A radiography camera's case is open at the foot. This plate shuts it, carries the shield inside, and is what the camera stands on. All positions are from the plate's middle, x lengthwise.

- Case foot: 192 x 126 mm outside, 2 mm shorter at its sides, with M5 threads at x ±85, y ±52.
- Shield: 15.5 kg, standing on the plate, with M6 threads at x ±19, y ±19.
- The camera is set down on a flat tray. Two 8 mm dowels at x ±76, y 0 stand 5 mm proud of it and must locate the camera without jamming.
- Lifted by the case's handle with a jerk, the shield pulls with three times its weight.
- Outdoor use; 20 a year.

The shield hangs on this plate whenever the camera is lifted: 3 x 152 = 456 N in the middle of a 170 mm span. That is 19.4 N m. At 6 mm thick, and less the two M6 countersinks in line, the section has about 570 mm³, so 6061-T6 sees 34 MPa. Six millimetres also takes the whole of the dowels' 5 mm.

The outline is 186 x 122 mm with 6 mm corners, just inside the case's foot. All eight screws are countersunk from below so that the plate lies flat on the tray. The dowel holes are 8.3 mm, which gives 0.15 mm a side, with a small chamfer to find the pins.

A flat plate is laser-cut, then drilled in a jig. Bare 6061 stands the weather.

The part in FreeCAD (millimetres):

```python
"""Base plate. z = 0 is the underside."""

import FreeCAD as App
import Part
from FreeCAD import Vector

ANGLE_W = 30
BEARER_X = 91  # from the camera's middle to the outer faces of the two angle bars under the tray
PEG_X = BEARER_X - ANGLE_W / 2  # from the camera's middle
CLEAR = {3: 3.4, 4: 4.5, 5: 5.5, 6: 6.6}  # clearance holes
LEAD_IN = 0.4
BASE_T = 6
BASE_SIZE, BASE_R, BASE_PEG = (186, 122), 6, 8.3
BASE_SCREWS = [(x * 85, y * 52) for x in (-1, 1) for y in (-1, 1)]
SHIELD_SCREWS = [(x * 19, y * 19) for x in (-1, 1) for y in (-1, 1)]
SIDES = (-1, 1)


def rounds(d, z0, z1, places):
    """Cylinders from z0 to z1."""
    return [Part.makeCylinder(d / 2, z1 - z0, Vector(x, y, z0)) for x, y in places]


def oblong(size, radius, height):
    """A block centred on the z axis, with rounded upright edges."""
    block = Part.makeBox(size[0], size[1], height, Vector(-size[0] / 2, -size[1] / 2, 0))
    upright = [e for e in block.Edges if e.BoundBox.ZLength > height / 2]
    return block.makeFillet(radius, upright)


def sunk(size, places):
    """Countersunk holes for ISO 10642, up from the underside."""
    head = 1.12 * size
    cones = [Part.makeCone(head, 0, head, Vector(x, y, 0)) for x, y in places]
    return [hole.fuse(cone) for hole, cone in zip(rounds(CLEAR[size], 0, 8, places), cones)]


def lead_in(d, places):
    """Chamfers the mouths of holes in the underside."""
    return [Part.makeCone(d / 2 + LEAD_IN, d / 2, LEAD_IN, Vector(x, y, 0)) for x, y in places]


pegs = [(s * PEG_X, 0) for s in SIDES]

plate = oblong(BASE_SIZE, BASE_R, BASE_T)
plate = plate.cut(rounds(BASE_PEG, 0, BASE_T, pegs))
plate = plate.cut(lead_in(BASE_PEG, pegs))
plate = plate.cut(sunk(5, BASE_SCREWS))
plate = plate.cut(sunk(6, SHIELD_SCREWS))

result = plate.removeSplitter()
Part.show(result)
```
